We need the full-height chassis bracket for a PCIe card. Datum: x from its outer face, positive outwards; y from the card's finger edge; z from the board's underside.

Chassis side, by the standard:
- Plate z −1.27 to 17.15. Tip ends at y 15.16, 10.2 wide for 7.27, in a slit for 0.86 stock.
- Flange seat at y −104.86, reaching x 11.43, z −4.44 to 14.61. Screw notch 4.42 wide, open towards low z, its round end centred at x 5.08, z −1.27. Keyway 3.05 wide at z 4.7, from x 7.24 outwards.

Card side: the board is 1.57 thick, its edge at x −5.05, spanning y −5.4 to −66. Two M3×4 screws come down through it at x −9.05, y −9.4 and −50, at 0.5 N m. Nothing may reach 2.67 below the board.

Users pull the card out by this part. Indoor use; it also grounds the card. 20,000 a year.

The slit sets 0.86 mm sheet. Mild steel, nickel plated, is cheap, stiff and conducts to the board's ground. At 20,000 a year a progressive die pays.

A flat strip this thin would bow when pulled, so a ledge 90.4 mm long is folded inward along the low edge. It runs well past the board, to y −95.8, and stops 0.55 mm short of the board's edge. Two tabs, 8 mm wide, reach on under the board to x −12.8, with their upper faces at z = 0.

The sheet holds only 1.7 turns of M3. Collars extruded 1 mm downward make it 3.7, and end 1.86 mm below the board.

The bends have a 0.7 mm inside radius, and 1 mm reliefs at the ledge's ends keep the fold from tearing the plate. The tip leans out 5°. A 4 mm pilot hole near it locates the strip in the die and hangs the part for plating.

CAD program (FreeCAD, mm):

```python
"""Bracket."""

import FreeCAD as App
import Part
from FreeCAD import Vector
from math import cos, radians, sin, tan

SCREW_X, SCREW_Y = 50, (-9.4, -50)
BRACKET_X, SHEET, BEND_R, EDGE_R = 59.05, 0.86, 0.7, 0.4
BRACKET_L, BRACKET_W, FLANGE_Y, PLATE_LOW = 120.02, 18.42, -104.86, -1.27
TIP_L, TIP_INSET, TIP_R = 7.27, 4.11, 1
TIP_BEND_L, TIP_ANGLE = 5.07, 5
PILOT_D, PILOT_Y = 4, 2.8
FLANGE_L, FLANGE_W, FLANGE_DROP, FLANGE_R = 11.43, 19.05, 2.54, 1.2
HIGH_STEP_Y, LOW_STEP_Y = -94.3, -100.5
NOTCH_W, NOTCH_X = 4.42, 5.08
KEYWAY_W, KEYWAY_X, KEYWAY_Z = 3.05, 7.24, 4.7
LEDGE_W, LEDGE_END, RELIEF_W, RELIEF_Z = 4.5, -95.8, 1, 1.2
TAB_W, TAB_L, TAB_R, COLLAR_H = 8, 12.8, 1.2, 1
SCREW_D = 3
PLATE_HIGH = PLATE_LOW + BRACKET_W
FLANGE_HIGH = PLATE_HIGH - FLANGE_DROP
FLANGE_LOW = FLANGE_HIGH - FLANGE_W
TIP_Y = FLANGE_Y + BRACKET_L
LEDGE_START = SCREW_Y[0] + TAB_W / 2
PILOT_Z = PLATE_LOW + BRACKET_W / 2
SCREWS = [(SCREW_X - BRACKET_X, y) for y in SCREW_Y]
HIGH_EDGE = [(TIP_Y, PLATE_HIGH - TIP_INSET, TIP_R), (TIP_Y - TIP_L, PLATE_HIGH - TIP_INSET, EDGE_R),
             (TIP_Y - TIP_L - TIP_INSET, PLATE_HIGH, EDGE_R), (HIGH_STEP_Y, PLATE_HIGH, EDGE_R),
             (HIGH_STEP_Y - FLANGE_DROP, FLANGE_HIGH, EDGE_R)]
LOW_EDGE = [(TIP_Y, PLATE_LOW + TIP_INSET, TIP_R), (TIP_Y - TIP_L, PLATE_LOW + TIP_INSET, EDGE_R),
            (TIP_Y - TIP_L - TIP_INSET, PLATE_LOW, EDGE_R), (LEDGE_START + RELIEF_W, PLATE_LOW, EDGE_R),
            (LEDGE_START + RELIEF_W, RELIEF_Z, EDGE_R), (LEDGE_START, RELIEF_Z, EDGE_R)]
LOW_EDGE_END = [(LEDGE_END, RELIEF_Z, EDGE_R), (LEDGE_END - RELIEF_W, RELIEF_Z, EDGE_R), (LOW_STEP_Y, FLANGE_LOW, EDGE_R)]
LEDGE_EDGE = [(-TAB_L, LEDGE_START, TAB_R), (-TAB_L, LEDGE_START - TAB_W, TAB_R),
              (-LEDGE_W, LEDGE_START - TAB_W, EDGE_R), (-LEDGE_W, SCREW_Y[1] + TAB_W / 2, EDGE_R),
              (-TAB_L, SCREW_Y[1] + TAB_W / 2, TAB_R), (-TAB_L, SCREW_Y[1] - TAB_W / 2, TAB_R),
              (-LEDGE_W, SCREW_Y[1] - TAB_W / 2, EDGE_R), (-LEDGE_W, LEDGE_END, TAB_R)]
X, Y, Z = Vector(1, 0, 0), Vector(0, 1, 0), Vector(0, 0, 1)


def rounded(corners, u_axis, v_axis, origin):
    """A polygon from corners (u, v, radius)."""
    points = [origin + u_axis * u + v_axis * v for u, v, _ in corners]
    edges, ends = [], []
    for i, (_, _, radius) in enumerate(corners):
        point = points[i]
        if not radius:
            ends.append((point, point))
            continue
        to_last = (points[i - 1] - point).normalize()
        to_next = (points[(i + 1) % len(points)] - point).normalize()
        half = to_last.getAngle(to_next) / 2
        start = point + to_last * (radius / tan(half))
        end = point + to_next * (radius / tan(half))
        middle = point + (to_last + to_next).normalize() * (radius / sin(half) - radius)
        edges.append(Part.Arc(start, middle, end).toShape())
        ends.append((start, end))
    for i, (start, _) in enumerate(ends):
        edges.append(Part.LineSegment(ends[i - 1][1], start).toShape())
    return Part.Face(Part.Wire(Part.sortEdges(edges)[0]))


mid, root = SHEET / 2, SHEET + BEND_R

# plate, with the flange and the tip bent outward
tip_angle = radians(TIP_ANGLE)
tip_x = TIP_BEND_L * tan(tip_angle) - mid
tip_dx, tip_dy = mid * cos(tip_angle), mid * sin(tip_angle)
bend_y, bend_dy = TIP_Y - TIP_BEND_L, mid * tan(tip_angle / 2)
sheet = rounded([(FLANGE_L, FLANGE_Y - SHEET, 0), (-SHEET, FLANGE_Y - SHEET, root),
                 (-SHEET, bend_y + bend_dy, root), (tip_x - tip_dx, TIP_Y + tip_dy, 0),
                 (tip_x + tip_dx, TIP_Y - tip_dy, 0), (0, bend_y - bend_dy, BEND_R),
                 (0, FLANGE_Y, BEND_R), (FLANGE_L, FLANGE_Y, 0)],
                X, Y, Vector(0, 0, FLANGE_LOW))
outline = rounded(LOW_EDGE + [(LEDGE_START, BEND_R, 0), (LEDGE_END, BEND_R, 0)] + LOW_EDGE_END
                  + [(FLANGE_Y - SHEET, FLANGE_LOW, 0), (FLANGE_Y - SHEET, FLANGE_HIGH, 0)] + HIGH_EDGE[::-1],
                  Y, Z, Vector(-2 * FLANGE_L, 0, 0))
pilot = Part.makeCylinder(PILOT_D / 2, SHEET, Vector(-SHEET, PILOT_Y, PILOT_Z), X)
bracket = sheet.extrude(Z * (PLATE_HIGH - FLANGE_LOW)).common(outline.extrude(X * (4 * FLANGE_L)))
flange_corners = [edge for edge in bracket.Edges
                  if edge.BoundBox.XMin > FLANGE_L - 0.01 and edge.BoundBox.ZLength < 0.01]
bracket = bracket.makeFillet(FLANGE_R, flange_corners).cut(pilot)

# notch for the chassis screw, and the keyway in the flange's end
notch_left = Vector(NOTCH_X - NOTCH_W / 2, FLANGE_Y, PLATE_LOW)
notch_top = Vector(NOTCH_X, FLANGE_Y, PLATE_LOW + NOTCH_W / 2)
notch_right = Vector(NOTCH_X + NOTCH_W / 2, FLANGE_Y, PLATE_LOW)
notch_sides = Part.makePolygon([notch_right, Vector(notch_right.x, FLANGE_Y, FLANGE_LOW),
                                Vector(notch_left.x, FLANGE_Y, FLANGE_LOW), notch_left])
notch_arc = Part.Arc(notch_left, notch_top, notch_right).toShape()
notch = Part.Face(Part.Wire([notch_arc, *notch_sides.Edges])).extrude(Y * -SHEET)
keyway = rounded([(KEYWAY_X, KEYWAY_Z - KEYWAY_W / 2, EDGE_R), (KEYWAY_X, KEYWAY_Z + KEYWAY_W / 2, EDGE_R),
                  (FLANGE_L, KEYWAY_Z + KEYWAY_W / 2, 0), (FLANGE_L, KEYWAY_Z - KEYWAY_W / 2, 0)],
                 X, Z, Vector(0, FLANGE_Y, 0)).extrude(Y * -SHEET)
bracket = bracket.cut(notch).cut(keyway)

# ledge, bent inward, with two tabs under the board
bend = Part.makePlane(SHEET, LEDGE_START - LEDGE_END, Vector(-SHEET, LEDGE_END, BEND_R))
bend = bend.revolve(Vector(-root, 0, BEND_R), Y, 90)
ledge = rounded([(-root, LEDGE_START, 0), *LEDGE_EDGE, (-root, LEDGE_END, 0)], X, Y, Vector(0, 0, 0))
ledge = ledge.extrude(Z * -SHEET)
bracket = bracket.fuse(bend).fuse(ledge)

# extruded collars, tapped M3
for x, y in SCREWS:
    base = Vector(x, y, -SHEET - COLLAR_H)
    collar = Part.makeCylinder((SCREW_D + SHEET) / 2, COLLAR_H, base)
    hole = Part.makeCylinder(SCREW_D / 2, SHEET + COLLAR_H, base)
    bracket = bracket.fuse(collar).cut(hole)

result = bracket.removeSplitter()
Part.show(result)
```
